On the right head of a soldering robot, a small motor turns the tool shaft by belt, and this part carries that motor and the shaft's home sensor on top of the bearing holder; 200 a year. From the shaft's axis on the holder's top, the motor (42 mm square, M3 holes at 31 mm square, 22 mm pilot) hangs below with its axis 47 mm to the left and needs 1 mm of belt adjustment either way, and the holder has M4 threads 8.5 mm left and right, 26 mm back. A bearing flange 21 mm across stands 1 mm proud around the shaft; the sensor faces forward from a surface 34 mm back, with M3 screws 13 and 33 mm up, the two belt spans pull 32 N together, and the motor weighs 280 g.

Light loads and two seats at right angles suit a bent sheet. I cut it by laser from 2 mm DC01, bend one lug up, tap it and plate it with zinc.

The holder's screws run in slots 6.5 mm long and 4.5 mm wide, so the whole plate slides 1.25 mm either way on the 4 mm screws, which covers the 1 mm that the belt needs. The hole around the shaft is 24 mm: 1.5 mm clear of the bearing flange, still 0.5 mm after 1 mm of adjustment, and 0.25 mm at the slots' ends. Belt pull acts 26 mm from the screws, giving 0.83 N m, or about 49 N on each across their 17 mm spacing, which friction holds.

A 22.3 mm hole takes the motor's pilot, and the motor hangs below so that its pulley stands above. The lug is 9 mm wide and 38 mm high, with the sensor's two threads in line.

CAD program (build123d, mm):

```python
"""R plate right."""

from itertools import product as combinations
from build123d import *

Y = Vector(0, 1, 0)
Z = Vector(0, 0, 1)
CUT = Mode.SUBTRACT


def pair(half, middle=0):
    return (middle - half, middle + half)


def grid(*axes):
    """Every point that the given coordinates make; each is one number or several."""
    return list(combinations(*(a if isinstance(a, (tuple, list)) else (a,) for a in axes)))


CLEAR = {3: 3.4, 4: 4.5, 5: 5.5, 6: 6.6, 8: 9}
NEMA23_SHAFT = 8
NEMA17_HOLES, NEMA17_PILOT, NEMA17_SHAFT = pair(15.5), 22, 5
GT2 = dict(lead=40, wheel=12.2, back=0.8, wide=10, flange=16, hub=16, hub_way=-1, bore=NEMA23_SHAFT, screw=4, centres=190, seat=13, motor=13, axle=30)
GT2_NARROW = GT2 | dict(wide=6, hub=14, bore=NEMA17_SHAFT, screw=3, centres=47, motor=10)
SENSOR_HOLES = pair(10)
SHEET = 2
FLANGE_D = 21
R_PLATE_SCREWS = grid(pair(8.5), 26)
R_SENSOR_Y = 34
R_SENSOR_Z = 23


def frame(origin, z=Z, x=None):
    return Plane(origin, x_dir=x, z_dir=z).location


def bosses(points, way, d, length, mode=Mode.ADD):
    with Locations(*(frame(p, way) for p in points)):
        Cylinder(d / 2, length, align=(Align.CENTER, Align.CENTER, Align.MIN), mode=mode)


def holes(points, way, d, depth):
    bosses(points, way, d, depth, CUT)


def slots(plane, centres, length, width, depth, angle=0):
    with BuildSketch(plane) as outline:
        with Locations(*centres):
            SlotOverall(length, width, rotation=angle)
    extrude(outline.sketch, -depth, mode=CUT)


def profile(plane, corners, length, voids=(), radius=0, mode=Mode.ADD):
    """One section, less its voids, along the plane's normal."""
    with BuildSketch(plane) as section:
        Polygon(*corners, align=None)
        for void in voids:
            Polygon(*void, align=None, mode=CUT)
        if radius:
            fillet(section.vertices(), radius)
    extrude(section.sketch, length, dir=plane.z_dir, mode=mode)


def oblong(u, v):
    return [(u[0], v[0]), (u[1], v[0]), (u[1], v[1]), (u[0], v[1])]


def folded(plane, corners, thickness, radius, length):
    """Sheet that follows the corners, lies to their left, and is bent to the inside radius."""
    line = [Vector(c) for c in corners]
    ways = [(b - a).normalized() for a, b in zip(line, line[1:])]
    turns = list(zip([ways[0], *ways], [*ways, ways[-1]]))
    other = [p + Z.cross(a + b) * (thickness / (1 + a.dot(b))) for p, (a, b) in zip(line, turns)]
    with BuildSketch(plane) as section:
        Polygon(*line, *reversed(other), align=None)
        for p, q, (a, b) in list(zip(line, other, turns))[1:-1]:
            outside, inside = (p, q) if a.cross(b).Z > 0 else (q, p)
            fillet(section.vertices().sort_by_distance(inside)[0], radius)
            fillet(section.vertices().sort_by_distance(outside)[0], radius + thickness)
    extrude(section.sketch, length, dir=plane.z_dir)


def level(z):
    """The plane of x and y at a height; it looks up."""
    return Plane.XY.offset(z)


def flank(x):
    """The plane of y and z; it looks to the right."""
    return Plane.YZ.offset(x)


def on(plane, points):
    return [plane.from_local_coords(tuple(p)) for p in points]


def about(centres, points):
    return [(a + u, b + v) for a, b in centres for u, v in points]


top, motor, back = level(SHEET), [(-GT2_NARROW["centres"], 0)], R_SENSOR_Y + SHEET
with BuildPart() as plate:
    profile(level(0), oblong((motor[0][0] - 21, 16), (-21, 31)), SHEET, radius=2)
    folded(flank(-4.5), [(20, 0), (back, 0), (back, R_SENSOR_Z + 15)], SHEET, SHEET, 9)
    holes([(0, 0, 0)], Z, FLANGE_D + 3, SHEET)
    holes(on(top, motor), -Z, NEMA17_PILOT + 0.3, SHEET)
    holes(on(top, about(motor, grid(NEMA17_HOLES, NEMA17_HOLES))), -Z, CLEAR[3], SHEET)
    slots(top, R_PLATE_SCREWS, CLEAR[4] + 2, CLEAR[4], SHEET)
    holes(grid(0, back, [R_SENSOR_Z + z for z in SENSOR_HOLES]), -Y, 3, SHEET)

result = plate.part
```
